This is the tall back fin of a toy shark that swims at the surface with a flooded head; air must not stay trapped in it. It sits on a flat seat 46.1 mm long and 14.6 mm wide, which drops 2.3 mm toward the rear. Taking the seat's front edge on the centre line as datum, a slot 8.9 mm wide runs through the shell, here 2.1 mm thick, from 2.1 to 28.6 mm aft. An aerial mast comes up through it at 4.6 mm aft. It is 4.1 mm across at its top, which stands 1.5 mm above the seat, and widens downward. The head's top cap ends 0.2 mm ahead of the seat, and its turret stands 6.1 mm above the seat's front edge there. Children push the fin sideways with 20 N, 28.6 mm above the seat. It may rise 41.3 mm at most above the seat's front edge, as the whole shark may be 110 mm high. Yearly need: 100,000.

A solid fin would be 8 to 9 mm thick at the root and would sink in the mould, so I mould it in ABS over a tapered blade that leaves walls of about 1.5 mm low down. The hollow also clears the mast. The fin rises 40.3 mm above the seat's front edge; its top 13 mm is solid and thins from 4.6 to 1.6 mm.

A small tube on the leading edge, with a 1.4 mm bore from the top of the hollow, lets the air out as the head floods.

The foot is a bevelled plinth, 2.5 mm high, that covers the seat. Two tabs, 26.5 mm long, 1.2 mm thick and 2.2 mm deep, drop into the slot and are solvent-cemented. The push gives 20 x 28.6 = 572 N mm. Over tabs 7.6 mm apart that is 75 N each. The cement holds only through the shell's 2.1 mm, on 26.5 x 2.1 = 56 mm² per tab, so it bears 1.35 MPa. Everything draws upward, so the mould needs no slides.

CAD program (build123d, mm):

```python
"""Dorsal fin. Hollow, on a bevelled plinth; the aerial's mast ends in its root, and the tube on its leading edge lets the air out.

y runs aft and z up; the middle of the seat's front edge lies at x = 0, y = 111.4, z = 68.7.
"""

from math import hypot, radians, tan
from build123d import *

DRAFT = 1
GAP = 0.2
PLINTH_Y, PLINTH_Z, PLINTH_X, PLINTH_H, PLINTH_BEVEL = (111.4, 157.5), (68.7, 66.4), 7.3, 2.5, 1.9
DORSAL = [(65, 103, 157.6, 4.3), (77, 111.3, 154.6, 3.8), (88, 120, 151.8, 3), (96, 128.3, 149.7, 2.3),
          (103, 136.8, 147.9, 1.6), (107.3, 141.8, 146.8, 1.15), (109, 144, 146, 0.8)]  # z, leading y, trailing y, half thickness
DORSAL_CORE = [(63, 113, 154, 2.8), (76, 113.8, 151, 2.3), (89, 126, 145, 1.2), (96, 136.6, 139.6, 0.9)]
TAB_Y, TAB_X, TAB_H = (113.5, 140), (3.2, 4.4), 2.2
SNORKEL_Y, SNORKEL_D, SNORKEL_BORE, SNORKEL_Z = 138, 3.4, 1.4, (89, 105.5)
BOARD_Z = 36.5
BOARD_T = 1
AERIAL_PAD = (0, 116)
AERIAL_L = 31
MAST_D = 4.1
MAST_WALL = 1
MAST_DRAFT = 3.5


def mirrored(half):
    """The closed outline that a half makes with its mirror image."""
    return [*half, *[(-x, y) for x, y in half[::-1]]]


def oblong(x0, x1, y0, y1):
    return [(x0, y0), (x1, y0), (x1, y1), (x0, y1)]


def shifted(a, b, distance):
    """The line through a and b, moved to its left: its normal and its distance from the origin."""
    length = hypot(b[0] - a[0], b[1] - a[1])
    nx, ny = (a[1] - b[1]) / length, (b[0] - a[0]) / length
    return nx, ny, nx * a[0] + ny * a[1] + distance


def crossing(one, other):
    (a, b, c), (d, e, f) = one, other
    return (c * e - b * f) / (a * e - b * d), (a * f - c * d) / (a * e - b * d)


def inset(outline, distance):
    """The outline moved inward all round."""
    sides = list(zip(outline, [*outline[1:], outline[0]]))
    way = 1 if sum(a[0] * b[1] - b[0] * a[1] for a, b in sides) > 0 else -1
    lines = [shifted(a, b, way * distance) for a, b in sides]
    return [crossing(lines[k - 1], lines[k]) for k in range(len(lines))]


def post(at, z0, z1, d, draft=DRAFT):
    """A boss or core pin, d across at z0; it narrows by the draft toward z1."""
    foot, height = Plane((*at, z0), x_dir=(1, 0, 0), z_dir=(0, 0, z1 - z0)), abs(z1 - z0)
    if not draft:
        return Solid.make_cylinder(d / 2, height, foot)
    return Solid.make_cone(d / 2, d / 2 - height * tan(radians(draft)), height, foot)


def facets(*rings):
    """A body with straight edges through rings of points."""
    return Solid.make_loft([Wire.make_polygon(ring) for ring in rings], ruled=True)


def left_and_right(shape):
    return [shape, shape.mirror(Plane.YZ)]


def on_back(outline, rise):
    """Points of a plan, rise above the sloping seat of the dorsal fin."""
    slope = (PLINTH_Z[1] - PLINTH_Z[0]) / (PLINTH_Y[1] - PLINTH_Y[0])
    return [(x, y, PLINTH_Z[0] + slope * (y - PLINTH_Y[0]) + rise) for x, y in outline]


def foil(z, lead, trail, half):
    """A level section of an upright fin: a narrow flat in front, a bevel, and a curved side to a blunt rear edge."""
    chord, edge = trail - lead, min(0.6, 0.6 * half)
    side = [(edge, lead), (0.75 * half, lead + 0.11 * chord), (half, lead + 0.4 * chord), (max(0.42 * half, edge), trail)]
    p = [(x, y, z) for x, y in mirrored(side)]
    arcs = [Edge.make_three_point_arc(*p[1:4]), Edge.make_three_point_arc(*p[4:7])]
    return Wire([Edge.make_line(p[0], p[1]), arcs[0], Edge.make_line(p[3], p[4]), arcs[1], Edge.make_line(p[6], p[7]), Edge.make_line(p[7], p[0])])


PLINTH = oblong(-PLINTH_X, PLINTH_X, *PLINTH_Y)
MAST_TOP = BOARD_Z + BOARD_T + AERIAL_L + 0.5 + MAST_WALL


def dorsal_core():
    rings = [[(x, y, z) for x, y in mirrored([(0.5 * half, lead), (half, lead + 0.25 * (trail - lead)), (0.85 * half, lead + 0.6 * (trail - lead)), (0.3 + 0.2 * half, trail)])] for z, lead, trail, half in DORSAL_CORE]
    return facets(*rings)


def mast_room():
    return post(AERIAL_PAD, MAST_TOP + 0.4, DORSAL_CORE[0][0], MAST_D + 2 * GAP, -MAST_DRAFT)


with BuildPart() as fin:
    add(Solid.make_loft([foil(*row) for row in DORSAL]))
    add(facets(on_back(oblong(-9, 9, PLINTH_Y[0] + 0.1, 165), 1), on_back(oblong(-9, 9, PLINTH_Y[0] + 1, 165), 50)), mode=Mode.INTERSECT)
    crest = oblong(PLINTH_BEVEL - PLINTH_X, PLINTH_X - PLINTH_BEVEL, PLINTH_Y[0] + 0.3, PLINTH_Y[1] - 0.5)
    add(facets(on_back(PLINTH, 0), on_back(inset(PLINTH, 0.02), 0.6), on_back(crest, PLINTH_H)))
    add(post((0, SNORKEL_Y), SNORKEL_Z[1], SNORKEL_Z[0], SNORKEL_D, -0.7))
    tab = oblong(*TAB_X, *TAB_Y)
    add(left_and_right(facets(on_back(tab, 0), on_back(inset(tab, 0.04), -TAB_H))))
    add([dorsal_core(), mast_room(), post((0, SNORKEL_Y), DORSAL_CORE[-1][0], SNORKEL_Z[1], SNORKEL_BORE, -0.5)], mode=Mode.SUBTRACT)

result = fin.part
```
